The moving mast of a pallet stacker has two upright channels that must stay parallel. This piece joins them near their feet. It also tells two fixed proximity switches, range 10 mm, when the mast is in the first or last 10 mm of its 800 travel. The switches' heights can follow this piece.

Datum: the channels' front faces, and their feet.
- Channels: 10 thick flanges, with their tips 452 apart.
- A load 50 mm off centre racks the pair with 490 Nm.
- The switches' ends stand 6 in front of the front faces.
- Behind, a ram's barrel begins 11.5 back, and carriage plates pass 13.5 back.
- The carriage's rollers run inside the channels, on the flanges' inner faces, from 2 beyond the tips.
- With the mast down, a valve reaches 18 above the feet. With it up, a fixed shelf lies at 160.

300 a year, for dry warehouses.

There is a slot only 11.5 mm deep between the front faces and the ram, so the tie can't be a tube or an angle. A flat plate, 10 thick, fits between the flange tips flush with both their faces. It clears the ram by 1.5 and the carriage's plates by 3.5.

The plate is 452 long and 100 high, cut by laser from S355 and welded to the tips. If one end took the whole 490 Nm, its section of 10 × 100² / 6 = 16,700 mm³ would see 29 MPa. The welds go on the front only, each in a bevel 6 deep that is ground on the plate's end: a bead behind would spread onto the rollers' track. A weld 6 deep has 6 × 100² / 6 = 10,000 mm³, and would see 49 MPa.

It sits from 35 to 135 above the feet. That leaves 17 to the valve below and 25 to the shelf above at full lift.

The plain steel face is the switches' target. One switch sits 10 above the lower edge's lowest place, the other 10 below the upper edge's highest, so each sees steel only in the last 10 mm.

CAD program (build123d, mm):

```python
"""Mast tie. x runs across from the mast's middle; y is the height above the floor with the mast down, when the channels' feet are at y = 100; z runs back from their front faces."""

import math
from build123d import *

CHANNEL = (83, 36)
INNER_Y = 262
TIE_Z = (135, 235)
TIE_T = 10


def outline(*corners):
    """A face through corners (x, y) or (x, y, radius)."""
    points, edges, ends = [Vector(c[0], c[1]) for c in corners], [], []
    for k, (here, corner) in enumerate(zip(points, corners)):
        back, on = (points[k - 1] - here).normalized(), (points[(k + 1) % len(points)] - here).normalized()
        radius, half = corner[2] if len(corner) > 2 else 0, math.radians(back.get_angle(on)) / 2
        ends.append([here + way * (radius / math.tan(half)) for way in (back, on)])
        if radius:
            edges.append(Edge.make_three_point_arc(ends[k][0], here + (back + on).normalized() * (radius / math.sin(half) - radius), ends[k][1]))
    edges += [Edge.make_line(ends[k - 1][1], ends[k][0]) for k in range(len(ends))]
    return Face(Wire(edges))


def holes(d, places):
    with Locations(*places):
        Circle(d / 2, mode=Mode.SUBTRACT)


def plate(t, face, *drilled):
    """A flat piece: its outline, and its holes as (diameter, places)."""
    with BuildPart() as part:
        with BuildSketch():
            add(face)
            for d, places in drilled:
                holes(d, places)
        extrude(amount=t)
    return part.part


def slab(x0, x1, y0, y1, radius=0):
    return outline((x0, y0, radius), (x1, y0, radius), (x1, y1, radius), (x0, y1, radius))


result = plate(TIE_T, slab(CHANNEL[1] - INNER_Y, INNER_Y - CHANNEL[1], *TIE_Z))
```
